This plate closes the clamp over a quadcopter's four 14 mm wide arms and is the deck for its boards, 2,000 a year; each arm is lifted with 20 N at its motor, 142 mm (front) or 166.5 mm (rear) beyond its outer screw. From the board stack's centre, x aft and y sideways, M3 screws come up from below and end here at (-38.9, ±40.6), (50, ±33.5), (28, ±16) and (±15.25, ±15.25), the last four running on up to the boards, while M3 screws for standoffs pass through at (-82.6, ±18), (-46.7, ±10.3) and (40, ±10.3). Front arms lean 11° forward of square and rear arms lie 44.4° off the aft axis, two camera cheeks have 8 × 3 mm tabs at x -73 to -65 and y ±12 to ±15, a 19 mm wide receiver on the plate below begins at x = 47.5, and motor leads lie across the top face.

Leads on the top face rule out nuts that stand proud. In 3 mm phenolic laminate I counterbore ten 4.2 mm holes to 6.5 mm, 1.5 mm deep, so that press nuts lie flush and 1.5 mm of plate remains under their heads. The standoff screws get plain 3.2 mm holes.

The outline is routed. Four wings follow the arms and end 6.5 to 7 mm beyond the outer screws, which shortens the arms' free length. Between the rear wings the plate stops at x = 45.3, clear of the receiver. Forward, it narrows to a nose with two ears for the front standoffs.

The cheeks' slots are 8.2 × 3.2 mm. A round cutter leaves a radius in each corner that would hold off a square tab, so each corner has a relief of 0.85 mm radius. Five small spare holes in the nose take accessories.

The model, in FreeCAD:

```python
"""Middle plate."""

import FreeCAD as App
import Part
from FreeCAD import Vector
from math import atan2, cos, degrees, radians, sin, tan

MIDDLE_T = 3
M3_CLEAR = 3.2
M2_CLEAR = 2.2
FRONT = (-66, 180, 101)
REAR = (169, 150, 44.4)
ARM_HALF = 7
FRONT_WING, REAR_WING = -135.5, -159.5  # where the plates' wings end, along each arm


def on_arm(arm, along, across, *more):
    """The craft's x and y of a point given along and across a right arm from its motor."""
    x, y, heading = arm
    c, s = cos(radians(heading)), sin(radians(heading))
    return (x + along * c - across * s, y + along * s + across * c, *more)


def pair(*points):
    return [(x, side * y) for x, y in points for side in (-1, 1)]


def square(pitch, x=0):
    return pair((x - pitch / 2, pitch / 2), (x + pitch / 2, pitch / 2))


NOSE_POST = (-82.6, 18)
FRONT_POST = (-46.7, 10.3)
MID_POST = (40, 10.3)
STACK_PITCH = 30.5  # standard 30.5 x 30.5 board stack
STACK_SCREWS = square(STACK_PITCH)
FRONT_ARM_SCREWS = [on_arm(FRONT, -142, 0)]
REAR_ARM_SCREWS = [on_arm(REAR, -166.5, 0), (28, 16)]
ARM_SCREWS = pair(*FRONT_ARM_SCREWS, *REAR_ARM_SCREWS)
PRESS_NUT_HOLE = 4.2
PRESS_NUT_H = 1.5
PRESS_NUT_SEAT = 6.5
FRONT_EAR = [(-51.5, 6, 3), (-51.5, 14, 4), on_arm(FRONT, -161, ARM_HALF, 6)]
FRONT_ARMPIT, REAR_ARMPIT = on_arm(FRONT, -165, -ARM_HALF, 14), on_arm(REAR, -194, ARM_HALF, 14)
REAR_CROTCH = on_arm(REAR, -180, -ARM_HALF, 4)
WINGS = [on_arm(FRONT, FRONT_WING, ARM_HALF, 6), on_arm(FRONT, FRONT_WING, -ARM_HALF, 6), FRONT_ARMPIT, REAR_ARMPIT,
         on_arm(REAR, REAR_WING, ARM_HALF, 6), on_arm(REAR, REAR_WING, -ARM_HALF, 6), REAR_CROTCH]
NOSE_X = NOSE_POST[0] - 4
NOSE_EAR = [(NOSE_X, 11, 2), (NOSE_X, 22, 4), (-78, 22, 4)]
MIDDLE_PLATE = [(-72, 11, 9), *NOSE_EAR, (-76, 17.5, 3), (-50, 17.5, 4), FRONT_EAR[2], *WINGS[:-1], (*REAR_CROTCH[:2], 2)]
MIDDLE_HOLES = [(3.2, [(-60.5, 0)]), (M2_CLEAR, pair((-54, 5), (-56.5, 13)))]  # spare holes for accessories
CHEEK_Y = 12
CHEEK_T = 3
TAB = (-73, -65)
TAB_PLAY, RELIEF_R = 0.2, 0.85


def outline(corners):
    """The face inside corners (x, y) or (x, y, radius)."""
    arcs = []
    for a, b, c in zip(corners[-1:] + corners[:-1], corners, corners[1:] + corners[:1]):
        at, radius = Vector(b[0], b[1], 0), b[2] if len(b) > 2 else 0
        back = (Vector(a[0], a[1], 0) - at).normalize()
        on = (Vector(c[0], c[1], 0) - at).normalize()
        half = back.getAngle(on) / 2
        if radius:
            middle = (back + on).normalize()
            arcs.append((at + back * (radius / tan(half)), at + middle * (radius * (1 / sin(half) - 1)), at + on * (radius / tan(half))))
        else:
            arcs.append((at,))
    edges = []
    for arc, following in zip(arcs, arcs[1:] + arcs[:1]):
        if len(arc) > 1:
            edges.append(Part.Arc(*arc).toShape())
        edges.append(Part.LineSegment(arc[-1], following[0]).toShape())
    return Part.Face(Part.Wire(edges))


def flipped(corners):
    return [(x, -y, *radius) for x, y, *radius in reversed(corners)]


def whole(half):
    return half + flipped(half)


def tab_corners():
    return [(x, side * y) for side in (-1, 1) for x in (TAB[0] - TAB_PLAY / 2, TAB[1] + TAB_PLAY / 2) for y in (CHEEK_Y - TAB_PLAY / 2, CHEEK_Y + CHEEK_T + TAB_PLAY / 2)]


def tab_slots():
    """The slots for the cheeks' tabs, with a cutter's relief in each corner."""
    length, width = TAB[1] - TAB[0] + TAB_PLAY, CHEEK_T + TAB_PLAY
    slots = [Part.makeBox(length, width, MIDDLE_T, Vector(x - length / 2, y - width / 2, 0))
             for x, y in pair((sum(TAB) / 2, CHEEK_Y + CHEEK_T / 2))]
    for x, y in tab_corners():
        inward = Vector(sum(TAB) / 2 - x, (CHEEK_Y + CHEEK_T / 2) * y / abs(y) - y, 0)
        centre = Vector(x + 0.55 * inward.x / abs(inward.x), y + 0.55 * inward.y / abs(inward.y), 0)
        relief = Part.makeCylinder(RELIEF_R, MIDDLE_T, centre)
        # the cylinder's seam faces into the slot, so each relief stays one face
        relief.rotate(centre, Vector(0, 0, 1), degrees(atan2(inward.y, inward.x)))
        slots.append(relief)
    return slots


def hole(d, x, y):
    return Part.makeCylinder(d / 2, MIDDLE_T, Vector(x, y, 0))


plate = outline(whole(MIDDLE_PLATE)).extrude(Vector(0, 0, MIDDLE_T))
plate = plate.cut(tab_slots())

holes = [hole(M3_CLEAR, x, y) for x, y in pair(NOSE_POST, FRONT_POST, MID_POST)]
for x, y in ARM_SCREWS + STACK_SCREWS:
    holes.append(hole(PRESS_NUT_HOLE, x, y))
    holes.append(Part.makeCylinder(PRESS_NUT_SEAT / 2, PRESS_NUT_H, Vector(x, y, MIDDLE_T - PRESS_NUT_H)))
for d, places in MIDDLE_HOLES:
    holes += [hole(d, x, y) for x, y in places]

result = plate.cut(holes)
Part.show(result)
```
